- One axle carries the feet of both lifting struts of a robot's arm.
- Datum: the arm's mid-plane; all distances run to each side of it.
- Two upright cheeks hold the axle: each 12 mm thick, centred 44 mm out, with a reamed 12 mm hole.
- Strut eyes: 18 mm wide, bore 12 mm, centred 72 mm out. Loose spacers fill the gap between cheek and eye.
- Each strut pushes with 2,500 N, at times 3,000 N, square to the axle, and swings through about 80° as the arm lifts.
- The eyes must not slide off, and the axle must come out sideways for service.
- Outdoors. 60 a year.

Each strut hangs outside its cheek, so the axle bends like a bracket. From the cheek's outer face to the middle of the eye is 22 mm: 3,000 × 22 = 66,000 N mm. A 12 mm bar has 170 mm³, which makes 390 MPa. Structural steel would yield. I take 42CrMo4, quenched and tempered.

The holes fix the diameter. I make it 11.95 mm right along, so that the axle slides in through both cheeks and the eyes swing freely. That also suits bright bar ground centreless, with no shoulders.

A groove 9 mm across and 1.15 mm wide starts 0.2 mm outside each eye, for a spring clip. It lies beyond the load, so it doesn't weaken the axle where it bends. With both clips off, the axle comes out sideways. The axle is 224 mm long, and is blackened. Outdoors that alone keeps off little rust, and a rusty axle would stick in its holes, so it must be greased when it goes in and again at each service.

The part in build123d (millimetres):

```python
"""Strut axle."""

from dataclasses import dataclass
from math import radians, sin, tan
from build123d import *

STRUT_Y, STRUT_PIN, STRUT_EYE, STRUT_PIN_END = 72, 12, 18, 112
LEAD_IN = 0.5


def outline(corners):
    """A face from corners (x, y) or (x, y, radius)."""
    points, edges, ends = [Vector(c[0], c[1]) for c in corners], [], []
    for k, corner in enumerate(corners):
        here = points[k]
        back, on = (points[k - 1] - here).normalized(), (points[(k + 1) % len(points)] - here).normalized()
        radius, half = (corner[2] if len(corner) > 2 else 0), radians(back.get_angle(on)) / 2
        ends.append((here + back * (radius / tan(half)), here + on * (radius / tan(half))))
        if radius:
            edges.append(Edge.make_three_point_arc(ends[k][0], here + (back + on).normalized() * (radius / sin(half) - radius), ends[k][1]))
    edges += [Edge.make_line(a[1], b[0]) for a, b in zip(ends, ends[1:] + ends[:1]) if (a[1] - b[0]).length > 1e-6]
    face = Face(Wire(edges))
    return face if face.normal_at().Z > 0 else -face


@dataclass
class Round:
    """A turned shape along z from start: lengths (diameter, up to z), or (diameter, second diameter, up to z) for a cone."""

    start: float
    outside: list
    inside: list = ()
    edge: float = LEAD_IN

    def contour(self, lengths, sign):
        """Corners (radius, z), with a chamfer on each edge that stands out and has room for one; narrow grooves stay sharp."""
        z, raw = self.start, []
        for *sizes, to in lengths:
            raw += [(sizes[0] / 2, z), (sizes[-1] / 2, to)]
            z = to
        raw = [p for k, p in enumerate(raw) if k == 0 or p != raw[k - 1]]
        path, points = [(raw[0][0] - sign * 9, raw[0][1]), *raw, (raw[-1][0] - sign * 9, raw[-1][1])], []
        grooves = [z for a, b, c, d in zip(raw, raw[1:], raw[2:], raw[3:]) if a[0] > b[0] == c[0] < d[0] and c[1] - b[1] <= 3 for z in (b[1], c[1])]
        for back, (r, z), on in zip(path, path[1:], path[2:]):
            flank, face = (on, back) if back[1] == z else (back, on)
            square = face[1] == z and flank[0] == r and z not in grooves
            if self.edge and r and square and sign * (r - face[0]) > 1.5 * self.edge and abs(flank[1] - z) > 2.2 * self.edge:
                pair = [(r - sign * self.edge, z), (r, z + (self.edge if flank[1] > z else -self.edge))]
                points += pair if flank is on else pair[::-1]
            else:
                points.append((r, z))
        return points

    @property
    def end(self):
        return self.outside[-1][-1]

    def section(self):
        return self.contour(self.outside, 1) + self.contour(self.inside or [(0, self.end)], -1)[::-1]


def turn(shape):
    revolve(Plane.XZ * outline(shape.section()), Axis.Z)


EYE_OUT = STRUT_Y + STRUT_EYE / 2
CLIP_T = 1.15
STRUT_JOURNAL = [(STRUT_PIN - 0.05, EYE_OUT + 0.2), (9, EYE_OUT + 0.2 + CLIP_T), (STRUT_PIN - 0.05, STRUT_PIN_END)]
STRUT_SHAFT = Round(-STRUT_PIN_END, [(STRUT_PIN - 0.05, -EYE_OUT - 0.2 - CLIP_T), (9, -EYE_OUT - 0.2), *STRUT_JOURNAL], edge=0.3)

with BuildPart() as axle:
    turn(STRUT_SHAFT)

result = axle.part
```
